A roofer lifts and pushes a bending tool by two parallel handles, 122 mm apart, usually in gloves and often in the wet. Design the soft cover for one handle.

Measured from the cover's open end:
- The core is a 20.64 mm aluminium tube that ends at 91.5 mm. It has a groove 3 mm wide with a 19 mm floor, centred at 85.5 mm.
- A frame stands 0.5 mm in front of the open end.
- Below, a boss runs alongside for the first 15.5 mm. It comes within 18.2 mm of the handle's axis.
- The hand lifts with 50 N and pushes along the handle. The cover must not creep off, yet must pull off for service without tools.
- Quantity: 3,000 a year.

Staying put without glue, and still coming off by hand, suggests an elastic sleeve with a catch. I injection mould it in TPE over a core, in a mould whose two halves part along the sleeve's axis.

The bore is 20 mm, so the sleeve stretches by about 3 percent on the 20.64 mm tube and grips it all along. A bead 0.5 mm high drops into the tube's groove. It is low and rounded, so it strips off the moulding core and releases when pulled.

The far end is closed, 4.5 mm thick, to cover the tube's edge. A 4 mm vent through it lets air out as the sleeve goes on.

Outside, the sleeve is 26 mm across with a 3 mm wall. A 30 mm collar at the open end keeps the hand off the frame and still clears the boss below. Three ring grooves, 1 mm deep, give a wet glove some hold.

The part in build123d (millimetres):

```python
"""Grip."""

from build123d import *

SMALL_BEARING = (5, 8.5, 16, 5)  # 625-2Z
SMALL_D, SMALL_W = SMALL_BEARING[2:]
REACH = 350
TAIL_Y = 56
GUIDE_Y = 11
FENCE_Y = GUIDE_Y - SMALL_D / 2  # where the sheet's edge runs
YOKE_Y, YOKE_T = REACH - FENCE_Y + TAIL_Y, 15
TUBE_NOSE, TUBE_L = 4, 111
TUBE_Y = YOKE_Y - TUBE_NOSE
GRIP_D, GRIP_L, GRIP_END_R, GRIP_GAP = 26, 96, 6, 0.5
GRIP_Y = YOKE_Y + YOKE_T + GRIP_GAP
GRIP_BORE, GRIP_DEPTH = 20, TUBE_Y + TUBE_L - GRIP_Y  # stretched over the handle tube
BEAD_AT, BEAD_W, BEAD_H = GRIP_DEPTH - 6, 3, 0.5  # a bead in the bore drops into a groove at the tube's tail
VENT_D = 4
COLLAR_D, COLLAR_L = 30, 4
RING_FIRST, RING_STEP, RINGS, RING_R = 41, 18, 3, 1.5

with BuildPart() as grip:
    with BuildSketch(Plane.XZ) as section:
        Rectangle(GRIP_D / 2, GRIP_L, align=Align.MIN)
        fillet(section.vertices().group_by(Axis.Y)[-1].sort_by(Axis.X)[-1], GRIP_END_R)
        Rectangle(COLLAR_D / 2, COLLAR_L, align=Align.MIN)
        fillet(section.vertices().filter_by_position(Axis.Y, 0, COLLAR_L).filter_by_position(Axis.X, 1, COLLAR_D), 0.9)
        with Locations([(GRIP_D / 2 + RING_R / 3, RING_FIRST + k * RING_STEP) for k in range(RINGS)]):
            Circle(RING_R, mode=Mode.SUBTRACT)
        Rectangle(GRIP_BORE / 2, GRIP_DEPTH, align=Align.MIN, mode=Mode.SUBTRACT)
        Rectangle(VENT_D / 2, GRIP_L, align=Align.MIN, mode=Mode.SUBTRACT)
        with Locations((GRIP_BORE / 2 - BEAD_H + BEAD_W / 2, BEAD_AT)):
            Circle(BEAD_W / 2)
    revolve(axis=Axis.Z)

result = grip.part
```
